Near the tip of each pallet fork, a Ø20 pin crosses the channel and carries the lever that swings the load rollers down. The fork's flanges are only 6 mm thick and need a boss inside each.
- Flanges: 153 mm apart inside. A lever hub 130 mm long turns on the pin between the two bosses.
- Pin load: 26 kN per fork, shared by the two sides.
- The pin's axis is 30 mm above the floor with the forks down. The flange edge there is 13 mm up, and the boss may not hang lower.
- In one boss of each pair, a 5 x 32 mm spring pin must lock the crossing pin against sliding and turning.
- Holes on both sides must line up after the fork is welded.
- Quantity: 480 a year.

Between flange and hub there is (153 − 130) / 2 = 11.5 mm, so the boss is 11 mm long and leaves the hub 0.5 mm of play at each side. Boss and flange together give the pin 17 mm of seat: 13 kN / (20 x 17) = 38 MPa. The flange alone would see 108 MPa.

The outside is Ø32. That gives a 6 mm wall after reaming, keeps the underside 14 mm above the floor, and matches the length of the 32 mm spring pin. A 5 mm hole crosses the boss at mid-length, through both walls.

All four bosses get the cross hole, though only one in each pair uses it, so there is one part to make and none to mix up. It is turned from bright S355 bar, which welds to the fork. The bore is reamed to 20 mm through both flanges and bosses after welding. A boss turned with a 20 mm bore would leave the reamer nothing to cut, so holes that the weld has pulled out of line would stay so. The boss therefore starts with a 19.5 mm bore, and the reamer can true a hole that lies up to 0.25 mm off its line. The flanges need the same: the fork's designer is asked to cut their holes at 19.5 mm instead of 20 mm.

The model, in FreeCAD:

```python
"""Fork boss. The crossing pin's axis is z, with the origin at mid-length; x, along the cross hole, stands upright in the fork, so that the spring pin can be driven in from below."""

import FreeCAD as App
import Part
from FreeCAD import Vector

PIN_D = 20
REAMING = 0.5  # left in the bore, which is reamed to the pin's size after welding
BOSS_D = 32
BOSS_LENGTH = 11
CARRIER_LOCK = 5


def spin(profile):
    """Revolves a profile (radius, z) about the z axis."""
    points = [Vector(r, 0, z) for r, z in profile]
    face = Part.Face(Part.makePolygon(points + points[:1]))
    return face.revolve(Vector(0, 0, 0), Vector(0, 0, 1), 360)


def sleeve(outside, bore, length, lead=0.5):
    r, b, h = outside / 2, bore / 2, length / 2
    return [(b + lead, -h), (r - lead, -h), (r, lead - h), (r, h - lead), (r - lead, h), (b + lead, h), (b, h - lead), (b, lead - h)]


boss = spin(sleeve(BOSS_D, PIN_D - REAMING, BOSS_LENGTH))
boss = boss.cut(Part.makeCylinder(CARRIER_LOCK / 2, 2 * BOSS_D, Vector(-BOSS_D, 0, 0), Vector(1, 0, 0)))

result = boss
Part.show(result)
```
